- Ballast in the nose of a 2.7 kg robot vacuum. It keeps the front caster on the floor when the water tank and dust bin at the rear are full.
- Datum: midway between the flat tops of two posts; x forward, y left. The posts stand at (9, 18.5) and (−9, −18.5) mm, with pilot holes for 2.9 mm thread-forming screws.
- The drive wheels touch the floor 105 mm behind the datum. About that line the piece must give at least 0.1 N m.
- Room: 17 mm ahead, 28 mm to the right, 33 mm to the left, and 21 mm up to a circuit board.
- Damp indoor air.
- 100,000 a year.

The moment sets the mass: 0.1 N m / (9.81 × 0.105 m) = 97 g at least. Steel packs that into little room and is cheap by weight.

A block of 30 × 50 × 10 mm weighs 116 g after drilling and gives 0.12 N m. Its 30 × 10 mm section is a flat bar, so the piece is only sawn to 50 mm and needs no mould. It stays 2 mm inside the limit ahead and 3 mm inside the one on the right, and leaves 11 mm under the board for screw heads and solder joints.

Two 3.2 mm holes, drilled in a jig, match the posts. They lie on a diagonal, so the screws hold the block near opposite corners.

Tumbling takes off the saw's burrs, which could cut a lead nearby. Zinc plating keeps rust away in damp air.

The model, in OpenSCAD:

```openscad
// Trim weight. Balances the full tank and bin, so that the caster stays down when the robot starts without its mop

$fn = 96;

BIG_CLEAR = 3.2;  // for thread-forming screws of 2.9
TRIM = [30, 50, 10];
TRIM_HOLES = [[-9, -18.5], [9, 18.5]];
eps = 0.01;

module holes(d, centres, z0, z1) {
    for (c = centres)
        translate([c[0], c[1], z0 - eps])
            cylinder(d = d, h = z1 - z0 + 2 * eps);
}

difference() {
    translate([-TRIM[0] / 2, -TRIM[1] / 2, 0])
        cube(TRIM);
    holes(BIG_CLEAR, TRIM_HOLES, 0, TRIM[2]);
}
```
